Face of a robotic mower between bumper and hood; it also joins the front parts. Datum: the ground under the rear axle, x forward.

- Frame: top at z = 201, screws at (398, ±100) and (347, ±132).
- Light guides stand on z = 204, screwed from below at (460, ±58), (361, ±160) and (465, 0).
- Lamp housings rest at z = 219.6 at (411, ±22), and at z = 214.6 at (446, ±90) and (339, ±154).
- Bumper: screwed from below at (455, ±40), z = 151, with 50 N backward on each screw.
- Side trim: screwed from below at (374, ±186), resting there at z = 121, and at z = 166 on a rib at (473, ±84).
- Two ultrasonic sensors look forward at y = ±77, z = 187, in 20 mm rubber sleeves.
- Docking passage: keep y = ±58 free up to z = 148.
- The hood's brim overhangs it by 5 mm.
- Sun and rain. 40,000 a year.

Nearly everything at the front meets here, so the band is a wall with a deck. The wall is the visible face, 3 mm thick, and runs down to z = 118. The deck, also 3 mm, fills the step between frame and light guides, and carries the bosses. Black ASA stands the sun without paint.

Bosses for the lamps rise from the deck to their different heights. Two more hang 50 mm down to the bumper. At 50 N each, a boss about 10 mm thick and hollow at its root would by itself see 50 x 50 / 95 mm³ = 26 MPa, even if the bumper's other fixings carried nothing. They are cored from above, so they don't leave thick lumps that sink.

The deck round these two bosses would be too weak to hold them alone. At the root's edge, 5.1 mm from the boss's middle, it would see 3 x 2500 / (π x 5.1 x 3²) = 52 MPa, about where ASA yields, and bumps recur. So a rib ties each boss forward to the wall, from the deck down to z = 155, and a radius of 0.8 mm runs round the boss's root. Wall and boss, 16 mm apart, take the moment as a pull and a push of about 160 N. Taken as a plate hinged at the wall, with no stiffness from the rib, the deck then sees 3 x 160 / (2π x 3²) x (1 + 1.35 x ln(32 / 5.1)) = 30 MPa. The rib is 1.8 mm thick at the deck, 60% of the wall, so that the face doesn't sink, and 1 mm at its foot.

The face is cut away 7 to 8 mm wider on each side than the docking passage. Low lugs at the sides take the trim's screws. The sensor holes face forward, across the mould's opening, so one slide forms both. A window in the deck lets the sensors' leads through.

The part in CadQuery (millimetres):

```python
"""Front band. Here x points backward from the datum, so the brief's x values are negative."""

import math
import cadquery as cq

WALL = 3
GAP = 0.5                      # seam between two covers
RIB_COVE = 0.8
BOARD = 1.6
BIG, SMALL = (4.2, 3.4, 12, 9, 4.8), (2.9, 2.3, 9, 6.4, 3.3)
HOOD_PLAN = [(-485, 0, None), (-468, 112, 22), (-292, 217, 42), (-130, 235, 95), (190, 196, 10), (230, 0, None)]
BRIM_Z = 220                   # height at which HOOD_PLAN holds
SIDE_LEAN, NOSE_LEAN = 5, 2
WING_FOOT = 118                # lower edge of the hood's wings and of the front band
DECK_Z, DECK_X = 204, -333     # the front band's deck: its top and its rear edge
GUIDE_LOW = [(-520, DECK_Z, 0), (-302, DECK_Z, 30), (-233, WING_FOOT, 0)]
BAND_INSET = 5                 # front band behind the hood's brim
SONAR_X = -469.4
SONAR_Y = 77
SONAR_Z = 187
SONAR_SEAT = 20
RAIL_TOP = 168
MOUTH_Z = (91, 148)
TRIM_T = 2.5
NOSE_SCREW = (-455, 40)
TRIM_SCREW = (-374, 186)
GUIDE_SCREWS, LENS_SCREW = [(-460, 58), (-361, 160)], (-465, 0)
DECK_SCREWS = [(-398, 100), (-347, 132)]
LIGHT_AT = (-432, 0, 210.5)
CHEEK_AT, CHEEK_TURN = (-392.5, 122, 211), 31
LIGHT_LAMP = (7.5, [(21, -22), (21, 22)])
CHEEK_LAMP = (2, [(-62, 0), (62, 0)])


def tan(degrees):
    return math.tan(math.radians(degrees))


def polar(r, degrees, centre=(0, 0)):
    return centre[0] + r * math.cos(math.radians(degrees)), centre[1] + r * math.sin(math.radians(degrees))


def both(*points):
    """The points (x, y) with their twins on the other side."""
    return [(x, side * y) for x, y in points for side in (-1, 1)]


def whole(half):
    """A symmetric outline from its half on +y."""
    return list(half) + [(p[0], -p[1], *p[2:]) for p in half[::-1] if p[1]]


def inset(corners, d):
    """The polygon with each side moved inward by d."""
    p = [cq.Vector(c[0], c[1], 0) for c in corners]
    turn = math.copysign(1, sum(a.cross(b).z for a, b in zip(p, p[1:] + p[:1])))
    normals = [cq.Vector(0, 0, turn).cross((b - a).normalized()) for a, b in zip(p, p[1:] + p[:1])]
    moved = [q + (n + m) * (d / (1 + n.dot(m))) for q, n, m in zip(p, normals[-1:] + normals, normals)]
    return [(q.x, q.y, *c[2:]) for q, c in zip(moved, corners)]


def blended(corners, z):
    """A closed outline at height z through corners (x, y, blend), each eased by a parabola that starts 'blend' before it."""
    p, n = [cq.Vector(c[0], c[1], z) for c in corners], len(corners)
    blend = [c[2] for c in corners]

    def end(i, j):
        return end(j, i) if blend[i] is None else p[i] + (p[j] - p[i]).normalized() * blend[i]

    edges = []
    for i in range(n):
        j = (i + 1) % n
        edges.append(cq.Edge.makeBezier([end(i, (i - 1) % n), p[i], end(i, j)]))
        if None not in (blend[i], blend[j]):
            edges.append(cq.Edge.makeLine(end(i, j), end(j, i)))
    return cq.Wire.assembleEdges(edges)


def block(x0, x1, y0, y1, z0, z1):
    return cq.Workplane("XY", origin=(x0, y0, z0)).box(x1 - x0, y1 - y0, z1 - z0, centered=False)


def peg(at, d, root, tip, draft):
    """A drafted round boss or core pin at (x, y): d across at height root, narrowing toward height tip."""
    h = abs(tip - root)
    return cq.Solid.makeCone(d / 2, d / 2 - h * tan(draft), h, cq.Vector(*at, root), cq.Vector(0, 0, math.copysign(1, tip - root)))


def bores(points, d, z0, z1):
    return cq.Workplane("XY", origin=(0, 0, z0)).pushPoints(points).circle(d / 2).extrude(z1 - z0)


def rib(x0, x1, y, root, tip, t=2, draft=0.6):
    """A drafted rib along x, t thick at height root."""
    slim = 2 * abs(tip - root) * tan(draft)
    return (
        cq.Workplane("XY", origin=((x0 + x1) / 2, y, root))
        .rect(x1 - x0, t)
        .workplane(offset=tip - root)
        .rect(x1 - x0 - slim, t - slim)
        .loft(ruled=True)
    )


def turned(profile, at=(0, 0)):
    """A solid of revolution about an upright axis at (x, y), from its section (r, z)."""
    return cq.Workplane("XZ", origin=(*at, 0)).polyline(profile).close().revolve(360, (0, 0), (0, 1))


def boss(at, root, tip, screw=BIG, draft=0.7):
    """A drafted boss for a thread-forming screw."""
    return peg(at, screw[3] + 2 * abs(tip - root) * tan(draft), root, tip, draft)


def pilot(at, mouth, way, screw=BIG):
    """The pilot hole of that screw with its lead-in, from the height of its mouth up (way 1) or down (-1)."""
    r, depth = screw[1] / 2, screw[2]
    return turned([(0, mouth), (r + 0.4, mouth), (r, mouth + way * 0.5), (r, mouth + way * depth), (0, mouth + way * depth)], at)


def deep_pilot(at, mouth, floor, screw=BIG):
    """A pilot that runs down so far that its pin needs draft."""
    r = screw[1] / 2 + 0.05
    return turned([(0, mouth), (r + 0.35, mouth), (r, mouth - 0.5), (r - (mouth - 0.5 - floor) * tan(0.6), floor), (0, floor)], at)


def cored(at, back, mouth, screw=BIG):
    """The pilot of a tall boss, and the core that hollows the boss from its back."""
    way = math.copysign(1, back - mouth)
    end = mouth + way * (screw[2] + 2)
    return [pilot(at, mouth, way, screw), peg(at, screw[3] * 0.55 + 2 * abs(back - end) * tan(0.6), back, end, 0.6)]


def moved_by(at, points):
    return [(at[0] + x, at[1] + y) for x, y in points]


def hood_plan(z, d=0):
    """The hood's outline at height z: its walls lean in toward the top."""
    widest = max(y for _, y, _ in HOOD_PLAN)
    half = [(x - (BRIM_Z - z) * tan(NOSE_LEAN) * (x < 0), y * (1 + (BRIM_Z - z) * tan(SIDE_LEAN) / widest), b) for x, y, b in HOOD_PLAN]
    return blended(inset(whole(half), d), z)


def flanks(d=0):
    return cq.Workplane(obj=cq.Solid.makeLoft([hood_plan(108, d), hood_plan(300, d)], True))


def under(line):
    """All that lies below and ahead of one of the light guide's edges."""
    (x0, z0, _), (x1, z1, blend), (x2, z2, _) = line
    low = x2 + (x2 - x1) * (z2 - 90) / (z1 - z2)
    part = blend / math.hypot(x2 - x1, z2 - z1)
    return (
        cq.Workplane("XZ")
        .moveTo(x0, 90)
        .lineTo(x0, z0)
        .lineTo(x1 - blend, z1)
        .bezier([(x1, z1), (x1 + (x2 - x1) * part, z1 + (z2 - z1) * part)], includeCurrent=True)
        .lineTo(low, 90)
        .close()
        .extrude(300, both=True)
    )


def below(z):
    return block(-600, 300, -300, 300, 0, z)


LIGHT_SCREWS, CHEEK_SCREWS = moved_by(LIGHT_AT, LIGHT_LAMP[1]), both(*[polar(x, CHEEK_TURN, CHEEK_AT) for x, _ in CHEEK_LAMP[1]])
LIGHT_TOP, CHEEK_TOP = LIGHT_AT[2] + BOARD + LIGHT_LAMP[0], CHEEK_AT[2] + BOARD + CHEEK_LAMP[0]

# under the trim
x, y = TRIM_SCREW
lugs = (
    cq.Workplane("XY", origin=(0, 0, WING_FOOT))
    .polyline([(x - 9, y + 1), (x + 3, y + 9), (x + 20, y - 14), (x + 4, y - 24)])
    .close()
    .extrude(WALL)
    .edges("|Z")
    .filter(lambda e: e.Center().y > y)
    .fillet(4)
    .union(rib(-477, -462, 84, WING_FOOT, RAIL_TOP + GAP - TRIM_T, 3))
    .cut(flanks(BAND_INSET + WALL / 2))
)

passage = (
    cq.Workplane("YZ", origin=(-500, 0, 0))
    .polyline([(-67, 100), (67, 100), (65, MOUTH_Z[1] + 5), (-65, MOUTH_Z[1] + 5)])
    .close()
    .extrude(60)
)
band = (
    flanks(BAND_INSET)
    .intersect(under(GUIDE_LOW))
    .cut(flanks(BAND_INSET + WALL).cut(block(-600, DECK_X, -300, 300, DECK_Z - WALL, 320)))
    .cut(below(WING_FOOT))
    .cut(passage)
)
for at in both(NOSE_SCREW):      # for the bumper
    band = band.union(boss(at, DECK_Z - 1, MOUTH_Z[1] + WALL))

# under the deck: along the wall, and round the roots of these bosses
band = (
    band.edges()
    .filter(lambda e: abs(e.Center().z - (DECK_Z - WALL)) < 0.01 and e.Center().x < DECK_X - 1)
    .fillet(RIB_COVE)
)

# Ribs that tie the bumper's bosses to the wall, and end above the docking passage
for at in both(NOSE_SCREW):
    tie = rib(at[0] - 20, at[0], at[1], DECK_Z - 1, MOUTH_Z[1] + 7, 1.8, 0.5)
    band = band.union(tie.intersect(flanks(BAND_INSET + WALL / 2)))

# Lugs, bosses of the lamps, a window, and screw holes
lamps = [(at, z) for spots, z in ((LIGHT_SCREWS, LIGHT_TOP), (CHEEK_SCREWS, CHEEK_TOP)) for at in spots]
band = band.union(lugs).union(lugs.mirror("XZ"))
for at, z in lamps:
    band = band.union(boss(at, DECK_Z - 1, z, SMALL))
for at in both(NOSE_SCREW):
    for hole in cored(at, DECK_Z + 1, MOUTH_Z[1] + WALL):
        band = band.cut(hole)
for at, z in lamps:
    band = band.cut(deep_pilot(at, z, DECK_Z - 0.5, SMALL))

window = block(-405, DECK_X - 18, -62, 62, DECK_Z - 4, DECK_Z + 1).edges("|Z").fillet(12)
band = (
    band.cut(window)
    .cut(bores(both(*DECK_SCREWS), BIG[4], DECK_Z - 4, DECK_Z + 1))
    .cut(bores(both(TRIM_SCREW), BIG[4], WING_FOOT - 1, WING_FOOT + 4))
    .cut(bores([*both(*GUIDE_SCREWS), LENS_SCREW], SMALL[4], DECK_Z - 4, DECK_Z + 1))
)

band_pins = (
    cq.Workplane("YZ", origin=(SONAR_X + 6, 0, SONAR_Z))
    .pushPoints([(-SONAR_Y, 0), (SONAR_Y, 0)])
    .circle(SONAR_SEAT / 2)
    .extrude(-100)
)

result = band.cut(band_pins)
```
